A ferrite core in a plastic frame is held shut by one spring part at each end. Take the core's flat back as datum, centred on its 49 mm width and 16.3 mm height.

- Press on the back with 30 to 70 N. The back may lie 0.2 mm further in or out than nominal.
- Hold on to the frame's two side walls, 53.2 over their outer faces. Each has a lug 8.5 high, 0.8 proud and 2.3 long, with a ramp towards the back and a square shoulder 8.2 in front of the datum.
- Stay inside a slot 17.7 high that reaches 3.9 behind the datum.
- Go on by hand with no push over 70 N, and come off with a small blade, undamaged.
- Indoor air; the core runs at about 100 °C.
- Yearly need: 600,000.

The force may vary by 40 N while the core's back moves 0.4 mm, so this has to be a soft spring. I use hard 301 stainless strip, 0.38 mm thick and 15.5 high, stamped and folded into a shallow U.

Two knees bear on the core, 15.3 either side of centre. Between them the strip bows 0.8 mm off the ferrite when latched. I estimate 42 to 61 N over the core's movement. Strip of 0.5 mm would be 2.3 times as stiff and spread that to 43 N, which is too much. With bends and frame also at their limits the force may reach 75 N, 5 over. They add 14 N to the 61 and may add only 9, so the press tool must get a station that sets the bends closer.

The wings slant back 8 degrees, so a thumb can push each corner past its lug in turn. Each arm has a window 10.4 by 2.6 that drops over the lug, and leans in 2 degrees to lie on the wall there. Bends have an inner radius of four thicknesses. Two 2.3 mm holes pierce the middle.

The part in build123d (millimetres):

```python
"""Spring clip. Origin: on the back of the core, midway between the knees; the arms point to +y."""

from math import radians, tan
from build123d import *

CORE_L = 24.7
FACE_Y = 16.5  # from the frame's middle to the lugs' shoulders
POCKET_W = 50.4
WALL_T = 1.4
WALL_X = POCKET_W / 2 + WALL_T
RAIL_W = 54.8
CLIP_H = 15.5
CLIP_T = 0.38  # 0.015 in strip
BEND_R = 4 * CLIP_T
ARCH_R, ARCH_ANGLE = 135, 12  # the middle stands off the core between two knees
KNEE_X, WING_ANGLE = 15.3, 8
KNEE_BITE = 0.05  # the knees are drawn into the core that they press
ARM_PLAY, ARM_TOE = 0.35, 2  # an arm clears the wall at its corner and leans in to lie on it at the lug
KNEE_Y = KNEE_BITE - CLIP_T / 2
ARCH_Y = KNEE_Y - KNEE_X * tan(radians(ARCH_ANGLE / 2))
ARM_X = WALL_X + ARM_PLAY + CLIP_T / 2
CORNER_Y = KNEE_Y - (ARM_X - KNEE_X) * tan(radians(WING_ANGLE))
CATCH_Y = CORE_L - FACE_Y  # the window's edge lies on the lug's shoulder
TIP_Y, TIP_R = CATCH_Y + 1.5, 0.8
WINDOW_L, WINDOW_H, WINDOW_R = 2.6, 10.4, 0.2
CLIP_HOLE_D, CLIP_HOLE_PITCH = 2.3, 13

side = [(KNEE_X, KNEE_Y), (ARM_X, CORNER_Y), (ARM_X - (TIP_Y - CORNER_Y) * tan(radians(ARM_TOE)), TIP_Y)]
radii = [r + CLIP_T / 2 for r in (BEND_R, BEND_R, ARCH_R, BEND_R, BEND_R)]
with BuildPart() as clip:
    with BuildSketch():
        with BuildLine():
            FilletPolyline([(-x, y) for x, y in reversed(side)] + [(0, ARCH_Y)] + side, radius=radii)
        trace(line_width=CLIP_T)
    extrude(amount=CLIP_H / 2, both=True)
    fillet(clip.edges().filter_by(Plane.XY).group_by(Axis.Y)[-1], TIP_R)
    with BuildSketch(Plane.YZ):
        with Locations((CATCH_Y - WINDOW_L / 2, 0)):
            RectangleRounded(WINDOW_L, WINDOW_H, WINDOW_R)
    extrude(amount=RAIL_W, both=True, mode=Mode.SUBTRACT)
    with Locations(Plane.XZ), GridLocations(CLIP_HOLE_PITCH, 0, 2, 1):
        Hole(CLIP_HOLE_D / 2)

result = clip.part
```
